Inner chassis for a pump's control box: mains inside, 50 W, must be earthed. 300 yearly. Datum, mm: x from middle, y back from its front face, z up from the outer shell's floor.

- Shells: 186 wide inside, 6 corners at floor and lid, lid at z 159; sides slope from y −4 at z 38 to y 24 at z 6. M3 side screws: y 13, 218; z 82.
- Floor: M4 x ±77, y 48, 191; board M3 x ±67, y 47, 121; supply M3 x −57, 17, y 147, 209; stud flange 5.5, x 55, y 151.
- Front: switches 36.4 × 22.4, x ±48, display 28 × 9 with M3 x ±21, z 128.5; lamps 7, x ±48, toggle 6, trimmer 3, x 37, z 105.5; buttons 12, x ±48, z 76.5; stud flange 5.5, z 84.
- Rear face y 231: inlet 27.5 × 32, x 60, M4 stud x 25, socket 8, x −15, z 64; gland 12, x −55, z 49.

Front, floor and rear wall are one strip of 1.5 mm DC01 steel, so a single earth stud serves all three and nothing needs welding. It is laser-cut, bent and painted, with the earth points masked.

The floor is 174 mm wide, to lie between the shells' 6 mm corners. Front and rear are wider and rounded at the top to follow the lid. Flanges 20 mm wide turn inward along both walls' sides; they stiffen the walls and take clinch nuts for the side screws. They leave 0.1 mm to the shell on each side. Reliefs are cut at both ends of each flange's bend.

Below z 38 the front slopes back with the shells. This chin has 31 slots of 2.5 × 26 mm, about 1,970 mm² for cool air. Another 25 slots high in the rear wall let it out, some 110 mm above.

Holes of 6 mm clear the flanges of the two earth studs.

CAD program (CadQuery, mm):

```python
"""Box chassis.

x is from the middle. y 0 lies 26 mm behind the front face, and z 0 lies 86 mm below the top of the outer shell's floor.
"""

import cadquery as cq

BASE_D = 208
BASE_H = 62
FOOT_H = 14
SHELL, SHELL_R, SHEET, RECESS, SHELL_PLAY = 3, 6, 1.5, 3, 0.6  # outer shells and their bend radius; chassis; play between bent pieces
BASE_TOP = FOOT_H + BASE_H
BOX_W = 192
BOX_H = 165
BOX_GAP = 7
CHIN_Z = 124
CHIN_Y = -2
BEZEL_Y = -26
BOX_Z = BASE_TOP + BOX_GAP
BOX_TOP = BOX_Z + BOX_H
BOX_FLOOR = BOX_Z + SHELL + SHEET
REAR_Y = BASE_D - RECESS
VENTS, VENT_PITCH, VENT_W, VENT_L = 31, 5.5, 2.5, 26
COLUMN_X = 48
DIGIT_Z = 214.5
LAMP_Z = 191.5
BUTTON_Z = 162.5
TRIMMER_X = 37
WINDOW_W = 32
WINDOW_H = 11
DIGIT_CUT = (36.4, 22.4)
DISPLAY_PITCH = 42
PANEL_STUD_Z = 170
FLANGE_W = 20
FLANGE_LOW = 137
FLANGE_HIGH = 236
FLANGE_PLAY = 0.1
FLANGE_HOLE = 13
FLANGE_SCREW_Z = 168
FLANGE_SCREWS = [(y, FLANGE_SCREW_Z) for y in (BEZEL_Y + FLANGE_HOLE, REAR_Y - FLANGE_HOLE)]
BOX_BOLTS = [(x, y) for x in (-77, 77) for y in (22, 165)]
BOARD_W = 144
BOARD_D = 84
BOARD_Y = 58
BOARD_HOLES = [(s * (BOARD_W / 2 - 5), BOARD_Y + t * (BOARD_D / 2 - 5)) for s in (-1, 1) for t in (-1, 1)]
SUPPLY_X, SUPPLY_Y = -20, 152
SUPPLY_HOLES = [(SUPPLY_X + x, SUPPLY_Y + y) for x in (-37, 37) for y in (-31, 31)]
INLET_AT, EARTH_AT, REMOTE_AT, GLAND_X, GLAND_Z = (60, 150), (25, 150), (-15, 150), -55, 135  # rear wall
SHELL_STUD = (55, 125)  # earth stud in the outer shell's floor
STUD_HOLE = 6
INLET_CUT, REAR_VENTS, REAR_VENT_Z = (27.5, 32), 25, 215
CLEAR = {3: 3.4, 4: 4.5, 5: 5.5, 6: 6.6}  # holes for screws
CLINCH = {3: (4.2, 6.3, 1.5), 4: (5.4, 7.9, 2), 5: (6.4, 8.7, 2), 6: (8.7, 11, 4)}  # clinch nuts: hole, body, height
STANDOFF_D = 4.2
GLAND_HOLE = 12.2
SOCKET_HOLE = 8.2


def folded(plane, corners, width, t=SHEET, r=SHEET, round_ends=0):
    """Sheet that follows a centre line, with an inside radius r at each bend."""
    corners = [cq.Vector(c) for c in corners]
    legs = [(b - a).normalized() for a, b in zip(corners, corners[1:])]
    normals = [cq.Vector(-d.y, d.x, 0) for d in legs]
    miters = [
        (m + n) * (t / 2 / (1 + m.dot(n)))
        for m, n in zip(normals[:1] + normals, normals + normals[-1:])
    ]
    left = [c + m for c, m in zip(corners, miters)]
    right = [c - m for c, m in zip(corners, miters)]
    sheet = (
        cq.Workplane(plane)
        .workplane(offset=-width / 2)
        .polyline([(p.x, p.y) for p in left + right[::-1]])
        .close()
        .extrude(width)
    )
    for i in range(1, len(corners) - 1):
        turns_left = legs[i - 1].cross(legs[i]).z > 0
        inner, outer = (left[i], right[i]) if turns_left else (right[i], left[i])
        for corner, radius in ((inner, r), (outer, r + t)):
            at = plane.toWorldCoords((corner.x, corner.y)).toTuple()
            sheet = sheet.edges(cq.NearestToPointSelector(at)).fillet(radius)
    if round_ends:
        sheet = sheet.edges().filter(lambda e: abs(e.Length() - t) < 1e-4).fillet(round_ends)
    return sheet


def panel_holes(y):
    """Cut-outs for the switches, lamps, buttons, toggle and trimmer."""
    return (
        cq.Workplane("XZ", origin=(0, y, 0))
        .pushPoints([(-COLUMN_X, DIGIT_Z), (COLUMN_X, DIGIT_Z)])
        .rect(*DIGIT_CUT)
        .pushPoints([(-COLUMN_X, LAMP_Z), (COLUMN_X, LAMP_Z)])
        .circle(3.5)
        .pushPoints([(-COLUMN_X, BUTTON_Z), (COLUMN_X, BUTTON_Z)])
        .circle(6.1)
        .pushPoints([(0, LAMP_Z)])
        .circle(3.1)
        .pushPoints([(TRIMMER_X, LAMP_Z)])
        .circle(1.75)
    )


inside, low, top = BOX_W - 2 * SHELL, BOX_FLOOR - SHEET / 2, BOX_TOP - SHELL - SHELL_PLAY
front, rear = BEZEL_Y + SHEET / 2, REAR_Y - SHEET / 2
knee, toe = cq.Vector(front, CHIN_Z, 0), cq.Vector(CHIN_Y + 6, low, 0)
middle = (toe + knee) * 0.5
slope, side = (knee - toe).normalized(), (inside - SHEET) / 2 - FLANGE_PLAY

profile = cq.Plane.named("YZ")
chassis = (
    folded(profile, [middle, toe, (rear, low), (rear, CHIN_Z)], inside - 2 * SHELL_R)
    .union(folded(profile, [(front, top), knee, toe + slope * 2], inside - 2 * SHELL_PLAY, round_ends=SHELL_R))
    .union(folded(profile, [(rear, top), (rear, BOX_FLOOR + SHEET)], inside - 2 * SHELL_PLAY, round_ends=SHELL_R))
)

flange_mid = (FLANGE_LOW + FLANGE_HIGH) / 2
for y, way in ((front, 1), (rear, -1)):
    # leaves a relief at each end of the bend
    relief = (
        cq.Workplane("XY", origin=(0, y, flange_mid))
        .pushPoints([(-side, 0), (side, 0)])
        .box(4 * SHEET, SHEET, FLANGE_HIGH - FLANGE_LOW + 2 * SHEET)
    )
    tip = y + way * (FLANGE_W - SHEET / 2)
    flanges = folded(
        cq.Plane.named("XY", (0, 0, flange_mid)),
        [(-side, tip), (-side, y), (side, y), (side, tip)],
        FLANGE_HIGH - FLANGE_LOW,
        round_ends=SHELL,
    )
    chassis = chassis.cut(relief).union(flanges)

flange_holes = (
    cq.Workplane("YZ", origin=(-BOX_W / 2, 0, 0))
    .pushPoints(FLANGE_SCREWS)
    .circle(CLINCH[3][0] / 2)
    .extrude(BOX_W)
)

chin_vents = (
    cq.Workplane(cq.Plane(origin=(0, middle.x, middle.y), xDir=(1, 0, 0), normal=(0, -slope.y, slope.x)))
    .workplane(offset=-SHEET)
    .rarray(VENT_PITCH, 1, VENTS, 1)
    .slot2D(VENT_L, VENT_W, 90)
    .extrude(2 * SHEET)
)

front_holes = (
    panel_holes(front + SHEET)
    .pushPoints([(0, DIGIT_Z)])
    .rect(WINDOW_W - 4, WINDOW_H - 2)
    .pushPoints([(-DISPLAY_PITCH / 2, DIGIT_Z), (DISPLAY_PITCH / 2, DIGIT_Z)])
    .circle(STANDOFF_D / 2)
    .pushPoints([(0, PANEL_STUD_Z)])
    .circle(STUD_HOLE / 2)
    .extrude(2 * SHEET)
)

rear_holes = (
    cq.Workplane("XZ", origin=(0, rear + SHEET, 0))
    .pushPoints([INLET_AT])
    .rect(*INLET_CUT)
    .pushPoints([EARTH_AT])
    .circle(4 / 2)
    .pushPoints([REMOTE_AT])
    .circle(SOCKET_HOLE / 2)
    .pushPoints([(GLAND_X, GLAND_Z)])
    .circle(GLAND_HOLE / 2)
    .extrude(2 * SHEET)
)

rear_vents = (
    cq.Workplane("XZ", origin=(0, rear + SHEET, REAR_VENT_Z))
    .rarray(VENT_PITCH, 1, REAR_VENTS, 1)
    .slot2D(VENT_L, VENT_W, 90)
    .extrude(2 * SHEET)
)

floor_holes = (
    cq.Workplane("XY", origin=(0, 0, BOX_Z))
    .pushPoints(BOX_BOLTS)
    .circle(CLEAR[4] / 2)
    .pushPoints(SUPPLY_HOLES)
    .circle(CLEAR[3] / 2)
    .pushPoints(BOARD_HOLES)
    .circle(STANDOFF_D / 2)
    .pushPoints([SHELL_STUD])
    .circle(STUD_HOLE / 2)
    .extrude(BOX_FLOOR - BOX_Z)
)

result = (
    chassis.cut(flange_holes)
    .cut(chin_vents)
    .cut(front_holes)
    .cut(rear_holes)
    .cut(rear_vents)
    .cut(floor_holes)
)
```
